Please design the left side support of a tilting welding table; we need 300 a year. It stands on a 60 mm square tube and carries one pivot of the tilting head.

Measure from the pivot axis, rearward and up. The tube's top is 389 mm below. The support's inner face is 16 mm outboard of the tube's inner edge. The pivot boss has a 70 mm spigot, a 100 mm flange on the outer face, and four M6 screws on an 88 mm circle, the first at 60 degrees above the rear horizontal. Two tie rods meet the inner face 331 mm below the axis, 57 and 215 mm behind it, each held by an M16 screw with a 30 mm washer. A 5 kg control box hangs on four 16 mm spacers on the outer face: at 17 mm in front and 120 behind, 66 down; and at 16 and 153 behind, 191 down. Its wall is 39 mm outboard of the inner face.

The load is 2.5 kN down, plus sideways knocks. The table's underside sweeps past 133 mm from the axis, above and in front.

The support must join a pivot, two tie rods that sit well behind it, and a tube, and must not sway sideways. I laser-cut it from 6 mm S235 and bend both long edges outward to 28 mm. The channel is about 13 times as stiff sideways as the flat plate (59,000 against 4,500 mm⁴), and still clears the box wall by 11 mm.

It leans forward 15 degrees. A vertical channel would need a flat from the boss's front edge at -50 mm to the rear washer at 230 mm, so some 307 mm overall with its bends. Leaning, 250 mm covers both.

The foot is cut level and welded to the tube. The holes are 70.4 mm for the spigot, 17.5 mm for the M16 screws and 6.6 mm for the M6. The box spacers are welded on the flat web, so they need no holes. The top ends about 64 mm above the axis, well inside the table's sweep. Powder coat follows the welding.

The model, in build123d:

```python
"""Left upright.

The finished solid has its origin on the pivot axis, at the inner face: X runs forward across the upright,
Y up along it and Z outboard, so it still has to lean forward 15 degrees about Z.
AXIS_Z, ROD_Z and SKID_TOP are heights from the floor.
"""

from math import cos, radians, sin
from build123d import *

CLEAR = {4: 4.5, 5: 5.5, 6: 6.6, 8: 9, 10: 11, 16: 17.5}
TUBE = 60
PAD_T = 5
SKID_TOP = PAD_T + TUBE
AXIS_Z = 454
LEAN = 15
UPRIGHT_T, UPRIGHT_BEND, FLANGE, FLANGE_R = 6, 7.5, 28, 14
UPRIGHT_FRONT, UPRIGHT_REAR, UPRIGHT_TOP, FRONT_TOP, CROWN_Y = -80, 170, 61, 20, -30
ROD_Y = (57, 215)
ROD_Z = 123
BOSS_SPIGOT = 70
BOSS_PCD, BOSS_HOLE_TURN = 88, 60


def polar(r, angle):
    return r * cos(radians(angle)), r * sin(radians(angle))


def circle_of(pcd, count, first=0):
    return [polar(pcd / 2, first + 360 * k / count) for k in range(count)]


def leaning(y, z):
    """A place on the side of the machine, across and along the upright."""
    p = Vector(y, z - AXIS_Z).rotate(Axis.Z, -LEAN)
    return p.X, p.Y


def level(across, z):
    """How far along the upright the height z lies."""
    return (z - AXIS_Z - across * sin(radians(LEAN))) / cos(radians(LEAN))


BOSS_SCREWS = [(y, AXIS_Z + z) for y, z in circle_of(BOSS_PCD, 4, BOSS_HOLE_TURN)]
UPRIGHT_HOLES = [(0, AXIS_Z, BOSS_SPIGOT + 0.4), *[(y, ROD_Z, CLEAR[16]) for y in ROD_Y], *[(y, z, CLEAR[6]) for y, z in BOSS_SCREWS]]
WEB_FRONT, WEB_REAR = UPRIGHT_FRONT + UPRIGHT_T + UPRIGHT_BEND, UPRIGHT_REAR - UPRIGHT_T - UPRIGHT_BEND
REAR_TOP = level(WEB_REAR, AXIS_Z + UPRIGHT_TOP)
WEB = [(WEB_FRONT, level(WEB_FRONT, SKID_TOP)), (WEB_REAR, level(WEB_REAR, SKID_TOP)), (WEB_REAR, REAR_TOP), leaning(CROWN_Y, AXIS_Z + UPRIGHT_TOP), (WEB_FRONT, FRONT_TOP)]
FLANGES = [(WEB_FRONT, -1, level(UPRIGHT_FRONT, SKID_TOP), FRONT_TOP), (WEB_REAR, 1, level(WEB_REAR, SKID_TOP), REAR_TOP)]  # root, side, foot, top


def upright(holes):
    outside = UPRIGHT_BEND + UPRIGHT_T
    with BuildPart() as channel:
        with BuildSketch():
            Polygon(*WEB, align=None)
            for y, z, d in holes:
                with Locations(leaning(y, z)):
                    Circle(d / 2, mode=Mode.SUBTRACT)
        extrude(amount=UPRIGHT_T)
        for root, side, foot, top in FLANGES:
            with BuildSketch(Plane.XZ.offset(-top)):
                with Locations((root, outside)):
                    Circle(outside)
                    Circle(UPRIGHT_BEND, mode=Mode.SUBTRACT)
                with Locations((root + side * outside / 2, outside / 2)):
                    Rectangle(outside, outside, mode=Mode.INTERSECT)
            extrude(amount=top - foot)
            with BuildSketch(Plane.YZ.offset(root + side * UPRIGHT_BEND)) as flange:
                with Locations((foot, outside)):
                    Rectangle(top - foot, FLANGE - outside, align=Align.MIN)
                fillet(flange.vertices().group_by(Axis.Y)[-1].sort_by(Axis.X)[-1], FLANGE_R)
            extrude(amount=side * UPRIGHT_T)
    return channel.part


result = mirror(upright(UPRIGHT_HOLES), Plane.YZ)
```
